Design the piece that closes the front of an air cylinder, guides its 11.95 mm stainless rod and stops its piston, whose 20 mm pad lands on the datum plane with up to 736 N at proof pressure. Ahead of that plane, the 25 mm bore opens from 4.7 mm in a lead-in cone for the seals, which reaches 25.8 mm diameter at 5.4 mm, and there steps square to 27 mm; a circlip's inner face lies at 7.3 mm with lugs reaching in to 19 mm diameter, and the housing ends at 10.8 mm; a 1.8 mm air hole opens through the bore wall, centred at 0.7 mm, and must stay open. It carries a 2.5 mm wide U-ring that seats in a 16 mm diameter and a 22.5 x 1.5 mm O-ring, takes 23 N of side load from the rod at up to 500 mm/s, and is needed 20,000 times a year.

Every surface is round about the rod, so I turn the collar in one chucking, which keeps bearing, seats and seal grooves concentric. The material is 6061-T6, anodised so the rod can run in it directly; that saves a bush, and wear must be tested.

The 12 mm bore gives the rod 0.05 mm of clearance. A 15 mm boss passes inside the circlip's lugs and stretches the collar to 10.3 mm, leaving a 4.5 mm bearing land ahead of the U-ring: 23/(12 × 4.5) = 0.4 N/mm².

A 26.9 mm flange, 1.7 mm thick, sits between step and circlip with 0.2 mm of play. The first 1.5 mm is relieved to 23 mm diameter, so air from the hole has a 1 mm gap to pass. The O-ring groove has a 22.6 mm root, which squeezes the cord by 20 per cent against the bore.

CAD program (OpenSCAD, mm):

```openscad
// Collar.

$fn = 96;

BORE = 25;
STROKE = 20;
ROD = 12;
TRAVEL = STROKE + 0.2;  // between the stops, so that the stroke stays within 20 +1/0
RAMP = tan(30);  // slope of the chamfer that leads the rod into the bore
BREAK = 0.3;  // edge break and lead-in
BODY_L = 32.5 + STROKE;
FLOOR_Z = 4.5;  // bore floor, flat out to the wall
SEAT_D = 27;
RING_GROOVE_W = 1.3;
RING_T = 1.2;
RING_GROOVE_Z = BODY_L - 2.3 - RING_GROOVE_W;
RING_Z = RING_GROOVE_Z + RING_GROOVE_W - RING_T;  // the air holds collar and ring against the groove's outer wall
FLANGE_T = 1.7;
PISTON_L = 17;
COLLAR_Z = FLOOR_Z + PISTON_L + TRAVEL;
COLLAR_T = RING_Z - COLLAR_Z;
COLLAR_D = BORE - 0.08;
FLANGE_D = SEAT_D - 0.1;
BOSS_D = 15;
COLLAR_L = COLLAR_T + 3;
FLANGE_Z = COLLAR_T - FLANGE_T;
FLANGE_BREAK = 0.15;
RELIEF_D = 23;  // lets the front port's air past the collar
RELIEF_L = 1.5;
GASKET_ROOT = 22.6;
GASKET_Z = 2.4;
GASKET_GROOVE_W = 1.9;
CUP_D = 16;
CUP_Z = 2.7;
CUP_GROOVE_W = 2.8;

// Outlines as [diameter, z]: the outside upwards, the bore back down
COLLAR_OUTSIDE = [
    [RELIEF_D - 2 * BREAK, 0],
    [RELIEF_D, BREAK],
    [RELIEF_D, RELIEF_L],
    [COLLAR_D - 2 * BREAK, RELIEF_L],
    [COLLAR_D, RELIEF_L + BREAK],
    [COLLAR_D, FLANGE_Z],
    [FLANGE_D - 2 * FLANGE_BREAK, FLANGE_Z],
    [FLANGE_D, FLANGE_Z + FLANGE_BREAK],
    [FLANGE_D, COLLAR_T],
    [BOSS_D, COLLAR_T],
    [BOSS_D, COLLAR_L - BREAK],
    [BOSS_D - 2 * BREAK, COLLAR_L]
];
COLLAR_BORE = [
    [ROD + 2 * BREAK, COLLAR_L],
    [ROD, COLLAR_L - BREAK],
    [ROD, BREAK / RAMP],
    [ROD + 2 * BREAK, 0]
];

// The face to revolve about Z.
module half_section(outline) {
    polygon([for (p = outline) [p[0] / 2, p[1]]]);
}

module collar() {
    rotate_extrude()
        difference() {
            half_section(concat(COLLAR_OUTSIDE, COLLAR_BORE));

            // gasket groove
            translate([GASKET_ROOT / 2, GASKET_Z])
                square([(BORE - GASKET_ROOT) / 2, GASKET_GROOVE_W]);

            // cup seal groove
            translate([0, CUP_Z])
                square([CUP_D / 2, CUP_GROOVE_W]);
        }
}

collar();
```
